Needed: 20,000 a year of the piece that couples an air cylinder's rod to a tool's fork. Datum: the front face of a lock nut already on the rod.
- M6 x 1 male thread stands 7.4 mm ahead of the datum; the nut jams this piece in place.
- The fork is 12 mm thick, with a slot 11 mm wide, and lies against the nut. It hooks on from the side and may sit 0.5 mm off centre.
- The piece must pull the fork back and hold it when the cylinder stops: up to 900 N forward.
- It may reach at most 25 mm ahead of the datum.
- A spanner tightens it while the rod is held. Dry indoor air.

The fork needs a neck to sit on and a head to pull it. I turn both from 14 mm hexagon bar in free-cutting steel: the bar's own flats stay on the head for the spanner, and the piece is then blackened.

The neck is 10 mm across, which gives the slot 0.5 mm on each side for the misalignment. It is 12.5 mm long, so the 12 mm fork has 0.5 mm of play, which is lost motion. Fully off centre, the fork's edge needs a chamfer to clear the 0.4 mm fillet under the head. The head is 4 mm thick with a flat face 13.6 mm across. Beside the slot it bears on about 14 mm²: 900 / 14 = 64 MPa.

The M6 thread is blind, tapped 10 mm deep, so the rod's 7.4 mm never bottoms and the nut can jam the joint. Round it the neck has 2 mm of wall: 900 / 50 mm² = 18 MPa.

CAD program (build123d, mm):

```python
"""Rod end. Its head and waist form a spool with the rod nut, which jams it on the rod."""

import math
from build123d import *

EDGE = 0.3
CORNER_R = 0.4
M6 = 6
M6_CORE = 5
HEX, HEX_T, HEX_FACE_D, HEX_BEVEL = 14, 4, 13.6, 30
WAIST_D = 10
WAIST_L = 12.5
END_TAP, END_DRILL, DRILL_POINT, M6_SINK = 10, 12.5, 140, 6.6
UP = (Align.CENTER, Align.CENTER, Align.MIN)


def tan(degrees):
    return math.tan(math.radians(degrees))


def round_step(d, z0, z1, mode=Mode.ADD):
    """A cylinder on the z axis, from z0 to z1."""
    with Locations((0, 0, min(z0, z1))):
        Cylinder(d / 2, abs(z1 - z0), align=UP, mode=mode)


def half_section(*corners):
    """A sketch to revolve about z, from (diameter, z) corners."""
    with BuildSketch(Plane.XZ) as sketch:
        Polygon(*[(d / 2, z) for d, z in corners], align=None)
    return sketch.sketch


def hexagon(flats, z0, z1, face_d, both=True):
    """Adds a hexagon whose corners are bevelled down to face_d, at the top or at both ends."""
    corners = flats / math.cos(math.radians(30)) + 0.1
    drop = (corners - face_d) / 2 * tan(HEX_BEVEL)
    foot = [(face_d, z0), (corners, z0 + drop)] if both else [(corners, z0)]
    with BuildPart(mode=Mode.PRIVATE) as nut:
        with BuildSketch(Plane.XY.offset(z0)):
            RegularPolygon(flats / 2, 6, major_radius=False)
        extrude(amount=z1 - z0)
        revolve(half_section((0, z0), *foot, (corners, z1 - drop), (face_d, z1), (0, z1)), Axis.Z, mode=Mode.INTERSECT)
    add(nut.part)


def circles_at(part, z, d):
    """The circular edges of diameter d about the z axis at height z."""
    return [e for e in part.edges().filter_by(GeomType.CIRCLE) if abs(e.radius - d / 2) < 1e-3 and (e.arc_center - Vector(0, 0, z)).length < 1e-3]


point = M6_CORE / 2 / tan(DRILL_POINT / 2)
with BuildPart() as end:
    hexagon(HEX, WAIST_L, WAIST_L + HEX_T, HEX_FACE_D)
    round_step(WAIST_D, 0, WAIST_L)
    fillet(circles_at(end, WAIST_L, WAIST_D), CORNER_R)
    chamfer(circles_at(end, 0, WAIST_D), EDGE)
    revolve(half_section((0, 0), (M6_SINK, 0), (M6, (M6_SINK - M6) / 2), (M6, END_TAP), (M6_CORE, END_TAP),
                         (M6_CORE, END_DRILL), (0, END_DRILL + point)), Axis.Z, mode=Mode.SUBTRACT)

result = end.part
```
